This wheel turns a mower's rubber track at the front, at about 117 rpm, and runs in mud and grit. From its middle plane, the track's two rows of guide teeth start 11 mm to each side at the tread and stand 30 mm inward; the tread radius is 80 mm, and the wheel runs on two sealed 20 x 42 x 12 mm ball bearings side by side, kept by a standard 42 mm bore circlip. The track presses on it with up to 4.4 kN, and 600 are needed a year.

At 600 a year a sand-casting pattern pays, and grey iron wears well under a gritty track. The tread is 20 mm wide, which leaves 1 mm to the guide teeth on each side. The teeth reach in to a radius of 50 mm, so only inside that may the wheel grow wider. The hub is 76 mm across and 33 mm long.

A 7 mm web joins hub to a 9 mm rim. Six windows save iron and let mud out, and leave spokes 16 mm wide. Both sides have the same shape about the parting plane, with 4° of draft and 3 mm fillets.

The bearings go in from one side against a 3 mm lip, and the circlip closes the bore. One bore cut in one chucking keeps both bearings in line. The tread is turned half from each side.

The model, in CadQuery:

```python
"""Idler."""

import math
import cadquery as cq

LEAD = 0.5  # lead-in on shaft ends and bores
SEAT_FIT = 0.02  # interference of a pressed outer ring, play of a keyed hub
WHEEL_BEARING = (20, 42, 12)
WHEEL_CLIP = (44.5, 1.85, 1.75, 4.1, 5.9, 7.1)  # DIN 472 42: groove diameter and width, ring thickness and width, lug, gap
HUB_L, HUB_LIP, HUB_LIP_D = 33, 3, 34  # hub of wheels and idlers, with the lip that their bearings stop on
CAST_FILLET = 3
CAST_DRAFT = 4
IDLER_R = 80
IDLER_W = 20
IDLER_RIM = 9
IDLER_WEB = 7
IDLER_HUB_D = 76
IDLER_SPOKES = 6
IDLER_SPOKE_W = 16


def hub_bore(z):
    """Half section of the bore for two wheel bearings and their circlip, from the mouth down to the hub's back at z."""
    r, seat = (WHEEL_BEARING[1] - SEAT_FIT) / 2, z + HUB_LIP + 2 * WHEEL_BEARING[2]
    return [
        (r + LEAD, z + HUB_L),
        (r, z + HUB_L - LEAD),
        (r, seat + WHEEL_CLIP[1]),
        (WHEEL_CLIP[0] / 2, seat + WHEEL_CLIP[1]),
        (WHEEL_CLIP[0] / 2, seat),
        (r, seat),
        (r, z + HUB_LIP),
        (HUB_LIP_D / 2, z + HUB_LIP),
        (HUB_LIP_D / 2, z),
    ]


def windows(inner, outer, spokes, spoke_w, radius):
    """The openings between the spokes of a cast wheel."""
    return (
        cq.Sketch()
        .circle(outer)
        .circle(inner, mode="s")
        .parray(outer / 2, 0, 360, spokes)
        .rect(outer + 2, spoke_w, mode="s")
        .reset()
        .vertices()
        .fillet(radius)
        .reset()
    )


def idler_casting():
    lean, hub, rim = math.tan(math.radians(CAST_DRAFT)), IDLER_HUB_D / 2, IDLER_R - IDLER_RIM
    roots = [
        (rim - (IDLER_W - IDLER_WEB) / 2 * lean, IDLER_WEB / 2),
        (hub + (HUB_L - IDLER_WEB) / 2 * lean, IDLER_WEB / 2),
    ]
    half = (
        cq.Sketch()
        .polygon([
            (0, 0),
            (IDLER_R, 0),
            (IDLER_R, IDLER_W / 2),
            (rim, IDLER_W / 2),
            *roots,
            (hub, HUB_L / 2),
            (0, HUB_L / 2),
            (0, 0),
        ])
        .vertices(
            cq.selectors.NearestToPointSelector((*roots[0], 0))
            + cq.selectors.NearestToPointSelector((*roots[1], 0))
        )
        .fillet(CAST_FILLET)
        .reset()
    )
    openings = (
        cq.Workplane("XY")
        .placeSketch(windows(hub + 6, rim - 6, IDLER_SPOKES, IDLER_SPOKE_W, 5))
        .extrude(IDLER_WEB, taper=-CAST_DRAFT)
    )
    return (
        cq.Workplane("XZ")
        .placeSketch(half)
        .revolve(360, (0, 0, 0), (0, 1, 0))
        .cut(openings)
        .mirror("XY", union=True)
    )


def make_idler():
    bore = (
        cq.Workplane("XZ")
        .polyline([(0, -HUB_L / 2), (0, HUB_L / 2), *hub_bore(-HUB_L / 2)])
        .close()
        .revolve(360, (0, 0, 0), (0, 1, 0))
    )
    return idler_casting().cut(bore)


result = make_idler()
```
